The torch of a weaving head hangs on an arm that the welder can turn to any angle about a stub and lock with a hex key. We need that arm, 400 a year, and the same piece must serve the left and the right head.

Origin on the stub's axis, which runs along y. The stub ends in a phenolic sleeve, 20 mm in diameter, with 14 mm of length to grip; the sleeve must not be damaged, as it isolates the welding current. At x 25 a flat steel link, 5 mm thick and 19 mm wide, bears on your part. It swings about the x axis on an M8 × 20 button screw with a 2 mm spring washer.

Torch and hose, 2 kg, hang at x 58 and 64 mm from the link's pivot axis, so up to 86 mm from the stub's axis; link and clamp add 0.4 kg. Spatter and radiant heat reach the part.

Any angle, set with one key, calls for a slit clamp. The 20 mm bore has a 4 mm wall, and a 1.5 mm slit runs down from it through a tail that ends 25 mm below the axis. An M6 screw crosses the slit 18.5 mm below the axis.

The load to hold is greatest with the arm turned until the torch is level with the stub: about 2 × 9.81 × 0.086 + 0.3 = 2.0 N m. With 2 kN on the screw and friction of 0.15, the bore gives roughly 0.15 × 2,000 × 0.02 = 6 N m. A clamp also presses the sleeve all round, where a set screw would dent it.

The body is 19 mm thick, so the link's full width bears on it. That is 5 mm more than the sleeve's grip, so the crank also shrouds the end. The M8 screw enters 13 mm and stops 2 mm short of the sleeve. It is milled from 6061 plate, bored, tapped and slit. Turned over, the same piece fits either side.

The part in FreeCAD (millimetres):

```python
"""Crank."""

import math

import FreeCAD as App
import Part
from FreeCAD import Vector

X, Y = Vector(1, 0, 0), Vector(0, 1, 0)
LEFT = Vector(-1, 0, 0)
FRONT = Vector(0, -1, 0)
PITCH = {2: 0.4, 3: 0.5, 4: 0.7, 5: 0.8, 6: 1, 8: 1.25, 16: 2}
CLEAR = {2: 2.4, 3: 3.4, 4: 4.5, 5: 5.5, 6: 6.6, 8: 8.5}
LEAD_IN = 0.4
SLEEVE_D = 20
CLAMP_T = 19
SLIT = 1.5
CRANK_R, CRANK_REACH, CRANK_DROP, CRANK_PINCH = 14, 25, 25, -18.5


def outline(y):
    """The side of the crank, with its round and its 8 mm chamfer, at this y."""
    a = CRANK_R * math.sqrt(0.5)
    start, end = Vector(-CRANK_R, y, 0), Vector(0, y, CRANK_R)
    arc = Part.Arc(start, Vector(-a, y, a), end).toShape()
    sides = Part.makePolygon([
        end,
        Vector(CRANK_REACH, y, CRANK_R),
        Vector(CRANK_REACH, y, -CRANK_DROP + 8),
        Vector(CRANK_REACH - 8, y, -CRANK_DROP),
        Vector(-CRANK_R, y, -CRANK_DROP),
        start,
    ])
    return Part.Face(Part.Wire([arc] + sides.Edges))


def hole(point, way, d, depth):
    """A hole that starts at the point and runs along way."""
    return Part.makeCylinder(d / 2, depth, point, way)


def lead_in(point, way, d, sink):
    """A 90 degree lead-in; sink is its depth."""
    return Part.makeCone(d / 2 + sink, d / 2, sink, point, way)


def tapped(point, way, m, depth):
    """A blind thread, drilled two pitches deeper."""
    return [
        hole(point, way, m, depth),
        hole(point, way, m - PITCH[m], depth + 2 * PITCH[m]),
    ]


crank = outline(-CLAMP_T / 2).extrude(Vector(0, CLAMP_T, 0))

cutters = [
    hole(Vector(0, CLAMP_T / 2, 0), FRONT, SLEEVE_D, CLAMP_T),
    lead_in(Vector(0, CLAMP_T / 2, 0), FRONT, SLEEVE_D, LEAD_IN),
    lead_in(Vector(0, -CLAMP_T / 2, 0), Y, SLEEVE_D, LEAD_IN),
    Part.makeBox(SLIT, CLAMP_T, CRANK_DROP, Vector(-SLIT / 2, -CLAMP_T / 2, -CRANK_DROP)),
    hole(Vector(-CRANK_R, 0, CRANK_PINCH), X, CLEAR[6], CRANK_R),
    *tapped(Vector(0, 0, CRANK_PINCH), X, 6, 13),
    hole(Vector(CRANK_REACH, 0, 0), LEFT, 8, CRANK_REACH),
]
for cutter in cutters:
    crank = crank.cut(cutter)

result = crank.removeSplitter()
Part.show(result)
```
